- One of two side plates that join a crank bearing to the neck of a pedal head. This one also carries the motor.
- Datum: crank axis; x rearward, z up.
- Bearing housing: four M4 threads on a 25.5 mm radius at 45°. The plate must keep a 42 mm bearing ring in; a pulley's 32 mm hub turns inside it.
- Neck: M6 threads at x 190 and 212, z 12 and 42.
- Motor: axis 144.7 mm away, 11° up; spigot 24 mm; four M5 on a 20 mm radius, at 45° to the line between the axes. Belt tension must be adjustable.
- M8 index sensor at (38, 0).
- Cover posts with 5 mm M4 studs at (106, 74), (161, −22), (68, 13).
- Room: 49 mm round the crank axis in front, then under a roof that climbs rearward at 31° and rounds off at z 99; x to 223, z from −49; rear corners rounded 40 mm above and 35 mm below.
- Loads: 1.8 kN down at the crank axis; belt pull 465 N.
- 120 a year, enclosed and dry.

All interfaces lie in one plane, so this is a flat plate: 4 mm S235, laser-cut, its accurate holes drilled in a jig. At this quantity a casting would need a pattern and machining for the same job.

Loaded on edge, the plate is about 119 mm high at the first neck screws. There 1.8 kN × 190 mm = 342 N m gives about 37 MPa, with the screw holes taken off. The most is at the two dowels behind them, where the plate is about 107 mm high: 1.8 kN × 201 mm = 362 N m gives about 57 MPa with the dowel holes taken off, a quarter of the yield. Four millimetres also gives the cover posts a full M4 thread.

Two 8 mm dowels at (201, −3) and (201, 57), reamed through the plate into the neck, keep the plate from turning there. The screws alone are too weak for that. About the middle of the four neck screws the load's moment is 1.8 kN × 201 mm = 362 N m; at 18.6 mm from that middle each screw would take about 5 kN, but an M6 of class 8.8 holds only about 9 kN × 0.15 = 1.4 kN by friction. The plate could turn in its 6.6 mm holes and let the crank axis sink about 3 mm. The dowels take about 6 kN each, 190 MPa on the holes' walls, under the 235 MPa yield.

The neck's designer is asked for the two matching 8 mm holes, 17 mm deep for dowels 20 mm long and reamed with the plate screwed on. The other side plate needs the same pair.

- The 37 mm bore overlaps the 42 mm bearing ring by 2.5 mm all round and keeps it in.
- The motor's spigot and screws sit in slots, 3 mm long from centre to centre, along the line between the shafts. Sliding the motor tightens the belt without a separate tensioner.
- An M8 × 1 thread takes the sensor.

Corners are rounded to follow the cover. Zinc plating is enough inside it.

The part in CadQuery (millimetres):

```python
"""Drive plate."""

from math import cos, radians, sin
import cadquery as cq

SIDES = (-1, 1)  # the two signs of a mirrored pair
CLEAR = {3: 3.4, 4: 4.5, 5: 5.5, 6: 6.6, 8: 9, 10: 11}


def polar(radius, angle, about=(0, 0)):
    return about[0] + radius * cos(radians(angle)), about[1] + radius * sin(radians(angle))


CLEVIS_Z = (945, 1033)
CLEVIS_MID = sum(CLEVIS_Z) / 2
CRANK_AT = (-828, 962)
HEAD_SCREWS = [(106, 74), (161, -22), (68, 13)]
PLATE_T = 4
NECK = (181, 221)
NECK_MID = CLEVIS_MID - CRANK_AT[1]
NECK_ROWS = (NECK[0] + 9, NECK[1] - 9)
NECK_SCREWS = [(x, NECK_MID + s * 15) for x in NECK_ROWS for s in SIDES]
NECK_DOWEL_D, NECK_DOWELS = 8, [(sum(NECK) / 2, NECK_MID + s * 30) for s in SIDES]  # they keep the plate from turning on the neck
BELT_SPAN = 144.7
BELT_ANGLE = 11
MOTOR_AT = polar(BELT_SPAN, BELT_ANGLE)
MOTOR_SCREWS = [polar(20, BELT_ANGLE + a, MOTOR_AT) for a in (45, 135, 225, 315)]
HOUSING_BOLTS = [polar(25.5, a) for a in (45, 135, 225, 315)]
INDEX_AT = (38, 0)


def side_plate():
    # x, z and rounding radius of each corner
    corners = [(-40, -42, 30), (195, -38, 15), (221, -8, 8), (221, 64, 8), (190, 82, 20), (96, 86, 20), (-40, 22, 30)]
    plate = cq.Workplane("XZ").polyline([c[:2] for c in corners]).close().extrude(-PLATE_T)
    for x, z, radius in corners:
        corner = cq.selectors.NearestToPointSelector((x, PLATE_T / 2, z))
        plate = plate.edges("|Y").edges(corner).fillet(radius)
    return (
        plate
        .pushPoints([(0, 0)]).hole(37)
        .pushPoints(HOUSING_BOLTS).hole(CLEAR[4])
        .pushPoints(NECK_SCREWS).hole(CLEAR[6])
        .pushPoints(NECK_DOWELS).hole(NECK_DOWEL_D)  # reamed together with the neck
        .pushPoints(HEAD_SCREWS).hole(4)
    )


result = (
    side_plate()
    .pushPoints([MOTOR_AT]).slot2D(3 + 24.4, 24.4, BELT_ANGLE).cutBlind(-PLATE_T)
    .pushPoints(MOTOR_SCREWS).slot2D(3 + CLEAR[5], CLEAR[5], BELT_ANGLE).cutBlind(-PLATE_T)
    .pushPoints([INDEX_AT]).hole(8)
)
```
